Both sides of a robot's wrist need a cover. One design has to fit either side: 300 a year.

Datum is the bend axis on the machined side face. The face is an oval: an arc of radius 117 round the datum, one of 92 round x = -289.7, and straight lines that touch both. M5 threads, 14 deep, are at (78.5, ±78.5), (-150, ±98.5) and (-350.5, ±60.8).

On one side a belt drive stands 63 mm high at both centres' line, with a drum of radius 88 that rises 12 at the datum and a plate of radius 69 that rises 16 at the other centre. On the other side leads arch up to 51 mm. Containers and pallets may knock against it. It must keep out paper dust and come off with a hex key.

Knocks rule out thin plastic, and sheet metal can't take this domed oval without a tool. At 300 a year a sand casting in A356 suits: one pattern, light metal, and any curve.

The rim follows the face's oval, about 499 x 234 overall, and is 13 wide and 7 thick. The dome rises to 70 mm with a wall of 4.5 mm on top and 4.3 at the sides, so 65.5 are free inside and the belt drive clears by 2.5. Its sides lean 5°, which draws easily from the sand, and still pass the drum by about 10 mm. The upper edge has a 34 mm radius, so a knock slides off. A 3 mm radius leads the dome into the rim: in a sharp corner the sand would crumble, and a hard knock could start a crack. It ends at the edge of the screws' spot faces, so there is no room for a larger one.

The rim's underside is milled, to lie flat against dust. Six holes with small spot faces leave 5 mm under the M5 heads. The shape is the same on both sides of its long axis, which lets one casting fit either face.

The model, in build123d:

```python
"""Wrist cover."""

import math
from collections import namedtuple
from functools import cache
from build123d import *

Cut = namedtuple("Cut", "place points d depth kind lead boss slope", defaults=(0, 0, 45))
PITCH = {3: 0.5, 4: 0.7, 5: 0.8, 6: 1, 8: 1.25, 10: 1.5, 12: 1.75, 16: 2, 20: 2.5}
CLEAR = {3: 3.4, 4: 4.5, 5: 5.5, 6: 6.6, 8: 9, 10: 11, 12: 13.5, 16: 17.5, 20: 22}
TAP_RUNOUT = 3  # pitches of drilled hole under a blind thread
STOCK = 4  # usual on machined faces of castings; this cover has COVER_STOCK
DRAFT = 2
PORT = 10
PORT_THREAD = 12
FLAT_CORNER = 10
CENTRE = ((0, 0),)
DOWN = (Align.CENTER, Align.CENTER, Align.MAX)
FLIP = Rot(180, 0, 0)


def lift(z):
    return Pos(0, 0, z)


def polar(radius, angle):
    return radius * math.cos(math.radians(angle)), radius * math.sin(math.radians(angle))


def spread(points, centres):
    return tuple((x + u, y + v) for u, v in centres for x, y in points)


def holes(place, points, thread, depth):
    """Clearance holes; the screw heads bear on the place."""
    return Cut(place, points, CLEAR[thread], depth, "hole")


def facing(place, d, height=STOCK + 1, points=CENTRE, boss=0):
    """Takes off all that stands above the place."""
    return Cut(place * lift(height), points, d, height, "face", 0, boss)


def spots(cut, d, height):
    """Spot faces or counterbores over clearance holes."""
    return facing(cut.place, d, height, cut.points)


def places(cut, frame=Location()):
    return [frame * cut.place * Pos(*p) for p in cut.points]


def machine(*cuts):
    """Takes the cuts out of the part that is being built."""
    for cut in cuts:
        with BuildSketch(*(Plane(p) for p in places(cut))) as outline:
            if isinstance(cut.d, tuple):
                RectangleRounded(*cut.d, FLAT_CORNER)
            else:
                Circle(cut.d / 2)
            if cut.boss:
                Circle(cut.boss / 2, mode=Mode.SUBTRACT)
        extrude(outline.sketch, -cut.depth, mode=Mode.SUBTRACT)
        with Locations(*places(cut)):
            if cut.kind == "tap":
                Cylinder(round(cut.d - PITCH[cut.d], 1) / 2, cut.depth + TAP_RUNOUT * PITCH[cut.d], align=DOWN, mode=Mode.SUBTRACT)
            if cut.kind == "port":
                Cylinder(PORT / 2, PORT_THREAD, align=DOWN, mode=Mode.SUBTRACT)
            if cut.lead:
                Cone(cut.d / 2, cut.d / 2 + cut.lead, cut.lead / math.tan(math.radians(cut.slope)), align=DOWN, mode=Mode.SUBTRACT)


BELT_SPAN = 289.72
COVER_R, COVER_RIM, COVER_H, COVER_WALL, COVER_STOCK = (92, 117), (13, 7), 70, 4.5, 3  # small and large end; rim width and thickness
COVER_POINTS = (*spread((polar(COVER_R[0] - 6, 135), polar(COVER_R[0] - 6, -135)), ((-BELT_SPAN, 0),)), (-150, 98.5), (-150, -98.5), polar(COVER_R[1] - 6, 45), polar(COVER_R[1] - 6, -45))
COVER_HOLES = holes(lift(COVER_RIM[1] - 2), COVER_POINTS, 5, COVER_RIM[1] - 2)
COVER_CUTS = dict(rim=facing(Pos(-135, 0) * FLIP, (520, 250), 6), spots=spots(COVER_HOLES, 10, 3), holes=COVER_HOLES)


def oval(grow, z):
    """The outline round both pulleys of the wrist."""
    small, large = (r + grow for r in COVER_R)
    angle = 90 + math.degrees(math.asin((large - small) / BELT_SPAN))
    (a, b), (c, d) = polar(small, angle), polar(large, angle)
    with BuildSketch(Plane.XY.offset(z)) as sketch:
        with BuildLine():
            ThreePointArc((c, -d), (large, 0), (c, d))
            Line((c, d), (a - BELT_SPAN, b))
            ThreePointArc((a - BELT_SPAN, b), (-small - BELT_SPAN, 0), (a - BELT_SPAN, -b))
            Line((a - BELT_SPAN, -b), (c, -d))
        make_face()
    return sketch.sketch.face()


def cover_dome(inset, z0, z1, edge):
    with BuildPart() as part:
        extrude(oval(-inset, z0), z1 - z0, taper=5)
        fillet(part.edges().group_by(Axis.Z)[-1], edge)
    return part.part


@cache
def cover_outside():
    with BuildPart() as part:
        extrude(oval(0, -COVER_STOCK), COVER_RIM[1] + COVER_STOCK, taper=DRAFT)
        add(cover_dome(COVER_RIM[0], 1, COVER_H, 34))
        fillet(part.edges(Select.NEW), 3)  # the corner in which the dome meets the rim
    return part.part


@cache
def cover_room():
    return cover_dome(COVER_RIM[0] + COVER_WALL - 0.5, -COVER_STOCK, COVER_H - COVER_WALL, 34 - COVER_WALL)


outside = cover_outside()
room = cover_room()
cuts = COVER_CUTS

with BuildPart() as part:
    add(outside)
    add(room, mode=Mode.SUBTRACT)
    machine(*cuts.values())

result = part.part
```
